A motion base stands on three welded corners. This part forms the outer edge of one corner and passes leg loads to the floor anchors.

- The corner's outer edge is 570 mm long. At both ends a side rail joins at an inside angle of 120°.
- A deck plate lies on top, its underside 45 mm above the floor.
- Two bars butt against the inner face, 75 mm in from the outer edge and 120 mm to each side of the middle.
- A foot plate is welded to the outer face. Its two anchors stand 65 mm out and 145 mm to each side of the middle.
- Three upright gussets, 10 mm thick, join the foot plate to the outer face, in the middle and 240 mm to each side.
- An overrunning leg can lift either bar's end with 43 kN.
- All joints are welded; the frame is painted and used indoors.
- 60 are needed a year.

The lift acts through bars at ±120 mm and is held by anchors at ±145 mm, so the rail hardly bends along its length. It twists instead: the anchors lie 65 + 75 = 140 mm from the bar's end, which makes 43 kN × 140 mm = 6.0 kNm. The rail's nearer end takes 383 / 527 of that, 4.4 kNm.

A closed tube suits that. In 75 × 45 × 8 mm S235 the shear is 4.4 × 10⁶ / (2 × 67 × 37 × 8) = 111 MPa, even if bars and deck take none of the twist. An open channel would be far softer.

The tube is sawn from stock with a 30° mitre at each end, so that it meets the side rails evenly round the 120° corner. It is 570 mm long outside and 527 mm on its centre line. A 6 mm hole is drilled in the middle of the inner wall.

CAD program (build123d, mm):

```python
"""Outer rail. x runs along it and +y points outward; the origin is the tube's centre, 37.5 mm in from the outer edge and 22.5 mm above the floor."""

import math
from build123d import *

TAN30 = math.tan(math.pi / 6)
BASE_SHORT = 570
RAIL_W, RAIL_H, RAIL_R = 75, 45, 10
RAIL_WALL = 8
OUTER_RAIL_L = BASE_SHORT - RAIL_W * TAN30
VENT_D = 6


def outline(points, plane=Plane.XY):
    return plane * Face(Wire.make_polygon([(x, y, 0) for x, y in points]))


def holes(face, points, d, depth):
    with Locations(face), Locations(*points):
        Cylinder(d / 2, depth, align=(Align.CENTER, Align.CENTER, Align.MAX), mode=Mode.SUBTRACT)


CENTRE = [(0, 0)]
RAIL = (RAIL_W, RAIL_H, RAIL_WALL, RAIL_R)


def mitred_tube(length, section, start=0, end=0):
    """Rectangular tube along x, of that length on its centre line. Positive mitres make the +y side the longer one."""
    width, height, wall, corner = section
    with BuildPart() as tube:
        with BuildSketch(Plane.YZ):
            RectangleRounded(width, height, corner)
            RectangleRounded(width - 2 * wall, height - 2 * wall, corner - wall, mode=Mode.SUBTRACT)
        extrude(amount=length / 2 + width, both=True)
        a, b = (width * math.tan(math.radians(m)) for m in (start, end))
        plan = [(-length / 2 + a, -width), (length / 2 - b, -width), (length / 2 + b, width), (-length / 2 - a, width)]
        extrude(outline(plan), amount=height, both=True, mode=Mode.INTERSECT)
    return tube.part


def rail_side(width, way):
    """The +y or -y wall of a rail, with x along the rail."""
    return Plane((0, way * width / 2, 0), x_dir=(1, 0, 0), z_dir=(0, way, 0))


with BuildPart() as rail:
    add(mitred_tube(OUTER_RAIL_L, RAIL, 30, 30))
    holes(rail_side(RAIL_W, -1), CENTRE, VENT_D, RAIL_WALL)

result = rail.part
```
